We need a foot for a bench hotplate that weighs 2.9 kg and carries vessels of up to 30 N. Four stand under its 1 mm steel floor, so 12,000 a year.

Each sits on an M3 thread in the floor, square to it; take that axis and the floor's underside as datum. The nearest edge of the floor is 14 mm from the axis, and an air slot begins 16 mm away. The floor draws cooling air from below and needs at least 8 mm of height above the bench.

The unit must not slide when a knob is turned, and nothing hard may touch the bench. Expect water, oil and cleaning agents. If the unit rocks, one foot may carry 40 N.

The foot must grip, stand oil and keep metal off the bench, so it is nitrile rubber, compression moulded. The mould parts at the wide end, and the sides taper from 20 mm at the floor to 15 mm at the bench, which lets the foot out and stays inside the 14 mm to the floor's edge.

It is 10 mm high, 2 mm more than the air needs. An M3 screw goes up through a 3.4 mm hole. Its head and a 7 mm washer sit in a recess 5.5 mm deep and 8 mm wide, slightly wider at the mouth for draft. Washer and pan head take 2.9 mm of that, so the steel stays 2.6 mm above the bench. The 4.5 mm web above the recess is what the screw squeezes.

The bench edge is rounded by 2 mm. The ring that is left has about 55 mm², so 40 N presses with about 0.7 MPa.

CAD program (FreeCAD, mm):

```python
"""Foot. z = 0 is the bench end; the floor's underside is at z = FOOT_H."""

import FreeCAD as App
import Part
from FreeCAD import Vector

M3_CLEAR = 3.4
FOOT_D, FOOT_TIP_D, FOOT_H = 20, 15, 10
FOOT_WEB, FOOT_RECESS = 4.5, 8

recess = Part.makeCone(FOOT_RECESS / 2 + 0.2, FOOT_RECESS / 2, FOOT_H - FOOT_WEB)

foot = Part.makeCone(FOOT_TIP_D / 2, FOOT_D / 2, FOOT_H)
foot = foot.makeFillet(2, [e for e in foot.Edges if e.BoundBox.ZMax < 0.01])
foot = foot.cut(recess)
foot = foot.cut(Part.makeCylinder(M3_CLEAR / 2, FOOT_H + 2, Vector(0, 0, -1)))

result = foot
Part.show(result)
```
